Lower plate of a lift beam, please. Two hydraulic rods push up on it, and two guide posts are fixed in it. Datum: its centre, x along the beam, y across, z = 0 at the underside.

- Rods at x = ±295: thrust pad 56 mm, spigot 25 mm across and 18 mm long, drawn up from above by an M12 screw on a 35 mm washer. Each pushes up to 43.6 kN. Their positions may be 1 mm out.
- Posts at x = ±445, pressed in on 52 mm, each with up to 37 kN sideways.
- Two upright 10 mm webs stand on top, at y = ±45 to ±55, 1,090 mm long.
- Lowered, the beam rests on 12 mm plate edges at x = ±206 and ±534.

It works indoors. The posts must end up in line with bores in the beam's upper plate. We build 120 a year.

Thickness comes from the rod joint. The spigot is 18 mm long, so a 20 mm plate leaves 2 mm for the washer to clamp on the plate and not on the spigot. The rod holes are 27 mm, which gives the 1 mm of float asked for until the screws are tightened.

Between the webs the plate spans 90 mm. A 43.6 kN rod there gives about 680 N m. On a 118 mm strip less the hole that is about 110 MPa, comfortable in S355.

The outline is 1,120 × 130 mm: 20 mm past the outer rests, and 10 mm outside each web for its weld. The blank is laser-cut.

The post seats are finished to 52 mm only after welding, through the bores of the upper plate, because weld shrinkage would otherwise put them out of line. Side load there is 37,000 / (52 × 20) = 36 MPa.

The part in CadQuery (millimetres):

```python
"""Low flange."""

import cadquery as cq

CYLINDER_X = 295
GUIDE_X = 445
POST_SEATS = (52, 54)
SPIGOT, ROD_FLOAT = (25, 18), 1  # a rod floats that far to each side until its screw is tightened
LOW_FLANGE = (1120, 130, 20)


def pair(x, y=0):
    return [(-x, y), (x, y)]


plate = (
    cq.Workplane("XY")
    .box(*LOW_FLANGE, centered=(True, True, False))
    .edges("|Z")
    .fillet(10)
)
spigot_holes = (
    cq.Workplane("XY")
    .pushPoints(pair(CYLINDER_X))
    .circle((SPIGOT[0] + 2 * ROD_FLOAT) / 2)
    .extrude(LOW_FLANGE[2])
)
post_holes = (
    cq.Workplane("XY")
    .pushPoints(pair(GUIDE_X))
    .circle(POST_SEATS[0] / 2)
    .extrude(LOW_FLANGE[2])
)

result = plate.cut(spigot_holes).cut(post_holes)
```
